- Leads cooling air up through a block of fins and on to two fans, inside a robot's front cover.
- Datum: middle of the sink plate's front face; the plate is 252 wide and 208 high (mm).
- Fins on that face: 160 wide, 190 high, 15 deep, centred. Air enters at their foot.
- M4 studs at 93 either side, 66 below and 69 above.
- Two 60 mm fans lie flat and blow upward. Their undersides are 132 above the datum, their centres 51 either side and 27 behind. Screws are M4, on a 50 mm square.
- Power supplies behind the plate reach 104 up, and a bulkhead's edge 112 up, 45 behind. An electronics case starts 61 behind.
- Over the fins, the cover's inside comes within 19 of the plate's front face.
- Fans: 65 m³/h each, air at 35 °C and more. 30 a year.

The air has to climb the fins, bend back over the supplies and spread to two fans. That hollow, bent shape is simple to print in PA12 powder and awkward in sheet, and 30 a year justify no mould.

Walls are 1.5 mm, as the duct carries only air and two light fans. It is 164 mm wide, so its sides just enclose the fins. Its front leaves 0.5 mm over their tips: air that bypassed the fins would cool nothing. Outside it stands 17 mm off the plate, within the cover's 19.

The foot is open for the inlet, and the back is open so that the sink plate closes the channel. Above the plate the floor rises to 114 mm, 2 mm over the bulkhead, and the rear wall stops 58 mm back, clear of the case.

The top has two 57 mm openings and four bosses for M4 inserts, two to a fan on a diagonal. Four ears, 3 mm thick, fit the studs through 5.5 mm holes. An M4 nut, 7 mm across flats, would overlap the rim of such a hole by only 0.75 mm, too little on PA12, so each nut sits on an M4 washer, 9 mm across, which overlaps it by 1.75 mm.

The part in CadQuery (millimetres):

```python
"""Air duct. Covers the fins, and leads over the supplies to the two fans.

Drawn in the robot's coordinates: x to the right, y to the back, z up. The brief's datum lies at (0, -223, 966).
"""

import cadquery as cq

SIDES = (1, -1)  # right, left
CLEAR = {3: 3.4, 4: 4.5, 5: 5.5, 6: 6.6, 8: 9, 10: 11}  # ISO 273 medium
WINCH_FRONT = -178
BULKHEAD_T = 2
BULKHEAD_Z = (820, 1078)
SUPPLY = (229, 102, 40)
SUPPLY_Z = (913, 1019)
SINK = (252, 208, 2)
SINK_Z = sum(SUPPLY_Z) / 2
SINK_POST = (8, SUPPLY[2] + 1)
SINK_Y = WINCH_FRONT - BULKHEAD_T - SINK_POST[1]  # the supplies' base plates
FIN_H = 15
FIN_L = 190
DUCT_X, DUCT_WALL, DUCT_EAR, DUCT_STUDS = 82, 1.5, (14, 3), [(s * 93, z) for s in SIDES for z in (900, 1035)]
FAN = (60, 25)
FAN_BORE = 57
FAN_HOLES = 50
FAN_X, FAN_Y, FAN_Z = 51, -196, 1098
SINK_FRONT, FAN_SCREWS = SINK_Y - SINK[2], [(s * FAN_HOLES / 2, s * FAN_HOLES / 2) for s in SIDES]

front, back, floor = SINK_FRONT - FIN_H - DUCT_WALL - 0.5, FAN_Y + FAN[0] / 2 + 1, BULKHEAD_Z[1] + 2
outline = [(SINK_FRONT, SINK_Z - FIN_L / 2), (SINK_FRONT, SINK_Z + SINK[1] / 2), (WINCH_FRONT - 6, floor), (back, floor), (back, FAN_Z), (2 * FAN_Y - back - 1, FAN_Z), (front, SINK_Z + FIN_L / 2), (front, SINK_Z - FIN_L / 2)]
inserts = [(s * FAN_X + x, FAN_Y - y) for s in SIDES for x, y in FAN_SCREWS]

fin_space = SINK_FRONT - front - DUCT_WALL
cavity = (
    cq.Workplane("YZ")
    .polyline(outline)
    .close()
    .offset2D(-DUCT_WALL, "intersection")
    .extrude(DUCT_X - DUCT_WALL, both=True)
    .moveTo(SINK_FRONT - fin_space / 2, SINK_Z)
    .rect(fin_space, FIN_L)
    .extrude(DUCT_X - DUCT_WALL, both=True)
    .moveTo(SINK_FRONT - DUCT_WALL, SINK_Z)
    .rect(2 * DUCT_WALL, SINK[1] - 4 * DUCT_WALL)  # open toward the sink plate
    .extrude(DUCT_X - DUCT_WALL, both=True)
)

ear = (
    cq.Sketch()
    .push(DUCT_STUDS)
    .rect(2 * (DUCT_STUDS[0][0] - DUCT_X + DUCT_WALL), DUCT_EAR[0])
    .reset()
    .vertices()
    .fillet(1)
    .reset()
    .push(DUCT_STUDS)
    .circle(CLEAR[5] / 2, mode="s")  # wide for an M4 stud: a washer goes under each nut
    .reset()
)
ears = cq.Workplane("XZ", origin=(0, SINK_FRONT, 0)).placeSketch(ear).extrude(DUCT_EAR[1])

top = cq.Workplane("XY", origin=(0, 0, FAN_Z))
bosses = top.pushPoints(inserts).circle(5).extrude(-9)

duct = (
    cq.Workplane("YZ")
    .polyline(outline)
    .close()
    .extrude(DUCT_X, both=True)
    .cut(cavity)
    .union(ears)
    .union(bosses)
    .copyWorkplane(top)
    .pushPoints(inserts)
    .hole(5, 9)
    .copyWorkplane(top)
    .pushPoints([(s * FAN_X, FAN_Y) for s in SIDES])
    .hole(FAN_BORE, DUCT_WALL)
)

result = duct
```
